A quadcopter's battery and payload ride on the roof of its body, and this part is that roof. Datum: the frame's centre, x across, y to the rear, in mm.

Requirements:
- It rests on M3 standoffs, 6 mm across, at (±15.5, -71.5), (±9.75, -38), (±9.75, 31) and (±9.75, 85).
- An action-camera mount sits on the front four and shares their screws. The pack lies over the rear four, where nothing may stand proud.
- It carries 24 N of pack and payload, or about 70 N in a full-throttle pull-out. Straps go round it.
- It closes down on two camera side plates, 2.5 mm thick, centred at x = ±10.75, each with a tab 8 mm long and 2.2 mm high at y = -63.
- Two battery leads, 4.2 mm thick and side by side on the centreline, rise past it at y = 85.5.
- Propeller discs come within 27 mm of the centreline at y = ±92.
- Outdoor use, low cost, 10,000 a year.

The pull-out load decides the thickness. Spread over the 69 mm between the middle standoffs, 70 N gives 70 x 69 / 8 = 600 N mm. Across the chevron cut-outs about 17 mm of width remains, so at 2.5 mm thick the stress is near 34 MPa, which phenolic laminate bears at low cost.

The plate is routed flat, about 170 mm long. It is 29 mm wide along the middle, for the straps, and 39 mm at the nose, inside the propellers' gap.

The rear four holes are countersunk to 6 mm so that the screws lie flush under the pack. The cone takes 1.3 of the 2.5 mm and leaves a land beneath. The front four are plain 3.2 mm holes, since the mount covers them.

A notch 10.8 mm wide in the tail lets the leads up. The tab slots are 2.6 mm wide with relieved corners. Chevrons, two arcs and an X pattern take out some mass, with corners of 0.8 mm radius or more for a small cutter.

The part in CadQuery (millimetres):

```python
"""Top plate."""

import math
import cadquery as cq

TOP_T = CHEEK_T = 2.5
M3_CLEAR = 3.2
CSK_D = 6
CSK_HOLE = 3.4
STACK_Y = -3.5
POST_X, POST_SPAN, TAIL_Y = 9.75, 69, 85
NOSE_X, NOSE_Y = 15.5, -71.5
FRONT_POST_Y, REAR_POST_Y = STACK_Y - POST_SPAN / 2, STACK_Y + POST_SPAN / 2


def pair(x, y):
    return [(-x, y), (x, y)]


NOSE_POSTS, TAIL_POSTS = pair(NOSE_X, NOSE_Y), pair(POST_X, TAIL_Y)
FRONT_POSTS, REAR_POSTS = pair(POST_X, FRONT_POST_Y), pair(POST_X, REAR_POST_Y)
TOP_EDGE = [(6.5, -74.5, 4), (9.5, -79, 2), (15.5, -79, 4), (19.3, -73, 5), (19.3, -69, 4), (14.3, -62, 4), (14.3, -45, 2), (16.6, -42.5, 2), (16.6, -37, 2), (14.3, -34.5, 2),
            (14.3, 23.5, 2), (16.6, 26, 2), (16.6, 35, 2), (14.3, 38, 2), (14.3, 56, 10), (13.4, 64, 10), (13.4, 71, 10), (14.8, 78, 8), (14.8, 86.5, 4), (10.5, 90.8, 3), (5.4, 90.3, 1.5), (5.4, 81.3, 2.5)]
CHEVRON = [(1.9, 0, 1.5), (5.9, 3.2, 0.9), (5.9, 5.7, 0.9), (4.2, 5.7, 0.9), (1.4, 3, 1.5)]
CHEVRON_FIRST, CHEVRON_PITCH = 8.6, 8
RING_R, RING_W, RING_ANGLE = 8.3, 2.3, 50
CROSS_Y = 51  # middle of the X pattern
CROSS_DART = [(0, 5.2, 0.9), (9, 17.6, 0.8), (0, 13.4, 9)]
CROSS_BOW = [(0, -2, 1), (3.6, -6.6, 0.8), (3.6, 6.6, 0.8), (0, 2, 1)]
CROSS_SLOT = [(6.2, -8.7, 0.9), (8.6, -11.8, 0.8), (8.6, 12.6, 0.8), (6.2, 9.5, 0.9)]
TAIL_HOLE_Y, TAIL_HOLE_D = 73.7, 7.3
CAMERA_W = 19
CHEEK_X = (CAMERA_W + CHEEK_T) / 2
TAB_L = 8
TAB_PLAY = 0.1
SLOT_RELIEF = 1.6
UPPER_TAB_Y = -63


def outline(corners):
    """A plate-thick solid through corners (x, y, radius), each rounded with its radius."""
    turns = []
    for before, corner, after in zip([corners[-1], *corners], corners, [*corners[1:], corners[0]]):
        at, radius = cq.Vector(*corner[:2]), corner[2]
        back, ahead = (cq.Vector(*before[:2]) - at).normalized(), (cq.Vector(*after[:2]) - at).normalized()
        half = back.getAngle(ahead) / 2
        reach = radius / math.tan(half)
        turns.append((at + back * reach, at + (back + ahead).normalized() * (radius / math.sin(half) - radius), at + ahead * reach))
    here = turns[-1][2]
    profile = cq.Workplane("XY").moveTo(here.x, here.y)
    for start, middle, end in turns:
        if (start - here).Length > 1e-6:
            profile = profile.lineTo(start.x, start.y)
        profile = profile.threePointArc((middle.x, middle.y), (end.x, end.y))
        here = end
    return profile.close().extrude(TOP_T)


def flip_x(corners):
    return [(-x, y, r) for x, y, r in reversed(corners)]


def flip_y(corners):
    return [(x, -y, r) for x, y, r in reversed(corners)]


def symmetric(half):
    return outline(half + [c for c in flip_x(half) if c[0]])


def tab_slots(y):
    """Snug on the tabs of the camera plates, with a relief for the cutter in each corner."""
    side, end, r = (CHEEK_T + TAB_PLAY) / 2, (TAB_L + TAB_PLAY) / 2, SLOT_RELIEF / 2
    corner = [(side, end - 2 * r, 0.3), (side + r + 0.3, end - 2 * r, r), (side + r + 0.3, end, r)]
    slot = symmetric(flip_y(corner) + corner)
    return [slot.translate((*p, 0)) for p in pair(CHEEK_X, y)]


def ring_slots():
    reach = 2 * RING_R
    wedge = (
        cq.Workplane("XY")
        .polyline([(0, 0), *pair(-reach / math.tan(math.radians(RING_ANGLE)), reach)])
        .close()
        .extrude(TOP_T)
    )
    return (
        cq.Workplane("XY")
        .circle(RING_R + RING_W / 2)
        .circle(RING_R - RING_W / 2)
        .extrude(TOP_T)
        .cut(wedge)
        .cut(wedge.rotate((0, 0, 0), (0, 0, 1), 180))
        .edges("|Z")
        .filter(lambda e: abs(e.Center().y) > 1)
        .fillet(0.8)
    )


windows = [ring_slots().translate((0, STACK_Y, 0))]
for k in range(3):
    chevron = symmetric(CHEVRON).translate((0, CHEVRON_FIRST + k * CHEVRON_PITCH, 0))
    for turn in (0, 180):
        windows.append(chevron.rotate((0, 0, 0), (0, 0, 1), turn).translate((0, STACK_Y, 0)))
for cross in [symmetric(CROSS_DART), symmetric(flip_y(CROSS_DART)), symmetric(CROSS_BOW), outline(CROSS_SLOT), outline(flip_x(CROSS_SLOT))]:
    windows.append(cross.translate((0, CROSS_Y, 0)))
windows += tab_slots(UPPER_TAB_Y)

plate = symmetric(TOP_EDGE)
for window in windows:
    plate = plate.cut(window)

result = (
    plate.faces(">Z")
    .workplane(origin=(0, 0, 0))
    .pushPoints([(0, TAIL_HOLE_Y)])
    .hole(TAIL_HOLE_D)
    .pushPoints(NOSE_POSTS + FRONT_POSTS)
    .hole(M3_CLEAR)
    .pushPoints(REAR_POSTS + TAIL_POSTS)
    .cskHole(CSK_HOLE, CSK_D, 90)
)
```
